- Closes the top of an outer-rotor motor's turning bell, joins it to the shaft and carries the propeller.
- Datum z = 0: the magnet ring's upper edge. The ring is 46 mm outside, 44 inside. The magnets on its inner wall end at z = -2, and the cap must stay above them.
- Shaft: 4 mm, up to z = 9.5. An E-clip 7 mm across sits on it from z = 6.7 to 7.3, and must keep the bell from flying off.
- A shim of 5.2 mm on the upper bearing's inner ring ends at z = 0; the cap rests on it.
- The windings reach z = 0.4 between radii of 10.5 and 19 mm.
- The propeller's bar, 3 mm thick, seats at z = 7.5, with two M3 x 8 screws 17 mm apart.
- Loads: 25 N of thrust, 0.54 N m, up to 8,880 rpm. The motor needs cooling air.
- 16,000 a year.

At 8,880 rpm, ring, shaft and propeller must share one axis, yet the cap also has to move air. Casting gives the air passages; turning gives the axis.

The A380 casting has an outer rim and a top disc, joined by 12 vanes of 1.5 mm. The openings between them are 3.8 mm high, and the vanes act as a fan. The die's halves meet in these openings, so no slides are needed. The lower half shapes the vanes up to the disc's edge, and there they narrow downward by 0.7 degrees. Their ends beyond that edge are shaped by the upper half, so they narrow upward by 0.7 degrees, from 1.7 mm at the rim to 1.6 at the top. If they narrowed downward like the rest, they would lock that half by up to 0.05 mm a side.

Spigot, shoulder, hub and bore are then turned in one set-up, and the propeller's seat from them. The spigot is 43.94 mm, which leaves 0.06 for glue in the ring. The bore is 0.015 tight on the shaft. A recess of 7.4 x 0.8 mm takes the E-clip, which ends the press stroke and holds the cap down against thrust. Two bosses under the disc lengthen the M3 threads and stay 0.8 mm above the windings.

CAD program (build123d, mm):

```python
"""Bell cap. Here z = 0 is the motor's underside, 25.5 mm below the magnet ring's upper edge."""

import math
from functools import cache
from build123d import *

PITCH = {2.5: 0.45, 3: 0.5, 4: 0.7, 5: 0.8}
BASE_H = 25
BEARING = (4, 9, 4)  # 684
BEARING_Z = (2.5, BASE_H - BEARING[2])
BELL_D = 46
BELL_BORE = 44
BELL_HIGH = 25.5
CAP_D, CAP_UNDER, CAP_TOP, CAP_SEAT, VANES = 41.2, 30.5, 32, 33, 12
RIM_R, RIM_Z = CAP_D / 2 + 0.25, BELL_HIGH + 1.2
SPIGOT_D, SPIGOT_LOW, CAP_HUB, SEAT_D = BELL_BORE - 0.06, BELL_HIGH - 1.7, 9, 25
CAP_STOCK, CAP_GRIP = 0.4, 5  # cast on to be turned off; the lathe holds the cap by a ring on its top
SHAFT_D = 4
CAP_BORE = SHAFT_D - 0.015
SHIM = (SHAFT_D + 0.05, 5.2, 0.5)  # bore, outside, thickness; between the upper bearing's inner ring and the cap
CAP_HUB_Z = BASE_H + SHIM[2]
CLIP_T = 0.6
CLIP_SEAT = (7.4, 0.8)  # in the cap: the upper clip stops the press, and keeps the bell on
CLIP_Z = (BEARING_Z[0] - SHIM[2] - CLIP_T, CAP_SEAT - CLIP_SEAT[1])
BAR_SCREW_R = 8.5
tan = lambda a: math.tan(math.radians(a))
BOTH = (1, -1)
CUT = Mode.SUBTRACT
FRONT = Plane.XZ  # x and z; its normal is -y


def outline(*corners):
    """A face from corners (x, y) or (x, y, radius)."""
    if sum(a[0] * b[1] - a[1] * b[0] for a, b in zip(corners, corners[1:] + corners[:1])) < 0:
        corners = corners[::-1]
    with BuildSketch() as face:
        Polygon(*[c[:2] for c in corners], align=None)
        for x, y, radius in (c for c in corners if len(c) == 3):
            fillet(face.vertices().sort_by_distance((x, y, 0))[0], radius)
    return face.sketch


def oblong(x0, x1, y0, y1, radius=0):
    return outline(*[(x, y, radius) if radius else (x, y) for x, y in ((x0, y0), (x1, y0), (x1, y1), (x0, y1))])


def prism(sketch, start, end, draft=0, plane=Plane.XY, mode=Mode.ADD):
    """Extrudes a sketch from start to end along the plane's normal; it narrows by the draft."""
    body = extrude(sketch, amount=abs(end - start), dir=(0, 0, 1), mode=Mode.PRIVATE)
    if draft:
        body = body.solid().draft(body.faces() - body.faces().filter_by(Axis.Z), Plane.XY, draft)
    return add((body if end > start else body.mirror(Plane.XY)).moved(plane.offset(start).location), mode=mode)


def post(d, start, end, draft=0, at=((0, 0),), plane=Plane.XY, mode=Mode.ADD):
    """Round bosses or cored holes, d across at start."""
    length, way = abs(end - start), plane.z_dir * math.copysign(1, end - start)
    feet = [Plane(plane.from_local_coords((x, y, start)), plane.x_dir, way) for x, y in at]
    add([Solid.make_cone(d / 2, d / 2 - length * tan(draft), length, f) if draft else Solid.make_cylinder(d / 2, length, f) for f in feet], mode=mode)


def spun(*profile, mode=Mode.ADD):
    """Revolves corners (r, z) about z."""
    revolve(FRONT * outline(*profile), Axis.Z, mode=mode)


def hole(at, along, d, depth, **more):
    return {"at": list(at), "along": list(along), "d": d, "depth": depth, **more}


def tapped(at, along, size, length, past=2.5):
    return hole(at, along, round(size - PITCH[size], 2), length + past, tap=size, tap_depth=length)


def drill(holes):
    """Drilled holes with their points and countersinks; a thread stands at its major diameter."""
    for h in holes:
        r, depth = h.get("ream", h["d"]) / 2, h["depth"]
        wide = h.get("tap", 2 * r) / 2
        mouth = [(h["countersink"] / 2 + 0.5, -0.5), (wide, h["countersink"] / 2 - wide)] if "countersink" in h else [(wide, -0.5)]
        thread = [(wide, h["tap_depth"]), (r, h["tap_depth"])] if "tap" in h else []
        bit = revolve(FRONT * outline((0, -0.5), *mouth, *thread, (r, depth), (0, depth + r * tan(31))), Axis.Z, mode=Mode.PRIVATE)
        add(bit.moved(Plane(h["at"], z_dir=h["along"]).location), mode=CUT)


def cap_holes():
    return [tapped((0, s * BAR_SCREW_R, CAP_SEAT), (0, 0, -1), 3, 7.5) for s in BOTH]


@cache
def make_bell_cap(turned=True):
    """Spigot, shoulder, hub and bore are turned in one set-up, and the seat from them. The bell is then balanced with putty"""
    inner, rim, stock = RIM_R, RIM_Z, 0 if turned else CAP_STOCK
    spigot, edge, seat = SPIGOT_D / 2 + stock, BELL_D / 2 + stock, SEAT_D / 2
    top_end, rim_end = (CAP_D / 2 + 0.1, CAP_UNDER), (BELL_D / 2 - 0.4, rim)
    with BuildPart() as vane:  # of the cooling fan; the die's lower half shapes it, so it narrows downward
        prism(outline((15, CAP_UNDER), top_end, rim_end, (16, rim)), -1, 1, plane=FRONT)
        prism(oblong(10, 25, -0.75, 0.75), CAP_UNDER, rim, 0.7, mode=Mode.INTERSECT)
        with BuildPart():  # beyond the disc's edge the upper half shapes a thicker end, which narrows upward
            prism(outline((CAP_D / 2, CAP_UNDER), top_end, rim_end, (inner - 0.05, rim)), -1, 1, plane=FRONT)
            prism(oblong(10, 25, -0.85, 0.85), rim, CAP_UNDER, 0.7, mode=Mode.INTERSECT)
    with BuildPart() as cap:
        nose = [(spigot - 0.3, SPIGOT_LOW), (spigot, SPIGOT_LOW + 0.3)] if turned else [(spigot - 0.05, SPIGOT_LOW - stock)]
        spun((inner + 0.1, SPIGOT_LOW - stock), *nose, (spigot, BELL_HIGH - stock), (edge, BELL_HIGH - stock), (edge - stock / 8, rim), (inner, rim))
        top = [(seat - 0.05, CAP_SEAT)] if turned else [(seat - 0.3, CAP_SEAT + CAP_GRIP), (seat - 2.8, CAP_SEAT + CAP_GRIP), (seat - 3, CAP_SEAT + stock)]
        spun((0, CAP_HUB_Z - stock), (CAP_HUB / 2, CAP_HUB_Z - stock), (CAP_HUB / 2 + 0.2, CAP_UNDER), (CAP_D / 2, CAP_UNDER), (CAP_D / 2 - 0.4, CAP_TOP),
             (seat, CAP_TOP), *top, (0, CAP_SEAT + stock))
        post(6, CAP_UNDER, rim, 3, [(0, s * BAR_SCREW_R) for s in BOTH])
        add([vane.part.rotate(Axis.Z, 360 * k / VANES) for k in range(VANES)])
        if turned:
            post(CAP_BORE, CAP_HUB_Z, CAP_SEAT, mode=CUT)
            spun((0, CAP_SEAT), (CLIP_SEAT[0] / 2, CAP_SEAT), (CLIP_SEAT[0] / 2, CLIP_Z[1]), (CAP_BORE / 2 + 0.3, CLIP_Z[1]), (CAP_BORE / 2, CLIP_Z[1] - 0.3), (0, CLIP_Z[1] - 0.3), mode=CUT)
            drill(cap_holes())
    return cap.part


result = make_bell_cap()
```
